- Holds a drone's battery on top of its plastic hopper; the pack is changed every few minutes.
- Datum: the hopper's trough floor on the centre line; x across, y rearward.
- Battery: 172 wide, 236 long, 115 high, 6.1 kg, centred at y 62. It rests on a 5 mm rubber pad, with 2 mm rubber strips at its ends.
- It comes in from the rear. The body's underside is 139 mm above the floor.
- Two straps, 25 x 2 mm, go round battery and tray at y 7 and 117.
- M5 threads in the floor at (±48, -108), (±66, 45) and (±66, 152), on 4 mm spacers. Their places vary with the hopper's shrinkage.
- The trough is about 190 mm wide at its flat floor.
- Hard landing or braking: 180 N. Fertiliser and rain. 3,000 a year.

The straps hold the battery down, so the tray has to stop it sliding. Two stops, 28 mm high, stand in front. Behind is a lip of only 15 mm, because the pack must pass over it. With spacers and pad the battery's top is at 126 mm, and 9 mm of lift clears the lip within the 139 mm.

Each stop is 29 mm wide. Half of 180 N, acting about 10 mm up, gives 900 N mm and 47 MPa in 2 mm sheet, low for aluminium 5052-H32, which also bends well.

Between the stops a tongue, 124 mm wide, stays flat and runs forward to the front screws. Screw holes are 9 x 6.6 mm slots, long side fore and aft, to take up the hopper's scatter. The straps go down through slots at the battery's sides and under the tray, in the spacers' gap. Slanted slots lighten the floor.

The laser cuts outline and slots, a brake bends up lip and stops, and anodising protects it.

The part in CadQuery (millimetres):

```python
"""Battery tray. z = 0 is its underside, which lies on the spacers, 4 above the trough's floor; x and y are the brief's."""

import cadquery as cq

BATTERY = (172, 236, 115)
BATTERY_Y = 62
TRAY_W = 188
TRAY_FROM = -122
TRAY_T = 2
BUMPER = (25, 2, 10)
BATTERY_PLAY = 0.3
BATTERY_ROOM = BATTERY[1] / 2 + BATTERY_PLAY + BUMPER[1]
TRAY_STOP, TRAY_TO = BATTERY_Y - BATTERY_ROOM, BATTERY_Y + BATTERY_ROOM  # the battery lies between two stops in front and a lip behind
TONGUE_W, TRAY_RELIEF, STOP_H, LIP_H = 124, 3, 28, 15
TRAY_SCREWS = [(side * x, y) for side in (-1, 1) for x, y in ((48, -108), (66, 45), (66, 152))]
TRAY_SLOT = (9, 6.6)  # round each screw, for the scatter of the hopper's shrinkage
STRAPS_Y, STRAP_W, STRAP_T = (BATTERY_Y - 55, BATTERY_Y + 55), 25, 2


def tray_holes():
    holes = (
        cq.Workplane("XY")
        .pushPoints(TRAY_SCREWS)
        .slot2D(*TRAY_SLOT, 90)
        .pushPoints([(side * (BATTERY[0] + STRAP_T) / 2, y) for side in (-1, 1) for y in STRAPS_Y])
        .slot2D(STRAP_W + 6, 2 * STRAP_T, 90)
    )
    for side in (-1, 1):
        holes = holes.pushPoints([(side * 32, y) for y in range(-84, 140, 18)]).slot2D(52, 6, side * 30)
    return holes.extrude(TRAY_T)


def tray_tongue():
    """The tray's flat front end, between the stops."""
    return (
        cq.Workplane("XY", origin=(0, TRAY_FROM, 0))
        .box(TONGUE_W, TRAY_STOP + 2 * TRAY_T - TRAY_FROM, TRAY_T, centered=(True, False, False))
        .edges("|Z and <Y")
        .fillet(10)
    )


def bend(inset):
    return (
        cq.Workplane("XY", origin=(0, BATTERY_Y, inset))
        .box(TRAY_W, TRAY_TO - TRAY_STOP + 2 * (TRAY_T - inset), STOP_H, centered=(True, True, False))
        .edges("|X and <Z")
        .fillet(2 * TRAY_T - inset)
    )


lip_cut = cq.Workplane("XY", origin=(0, TRAY_TO, LIP_H)).box(
    TRAY_W, 4 * TRAY_T, STOP_H, centered=(True, True, False)
)
stop_cut = cq.Workplane("XY", origin=(0, TRAY_STOP, 0)).box(
    TONGUE_W + 2 * TRAY_RELIEF, 4 * TRAY_T, STOP_H, centered=(True, True, False)
)

tray = (
    bend(0)
    .cut(bend(TRAY_T))
    .cut(lip_cut)
    .cut(stop_cut)
    .union(tray_tongue())
    .cut(tray_holes())
)

result = tray
```
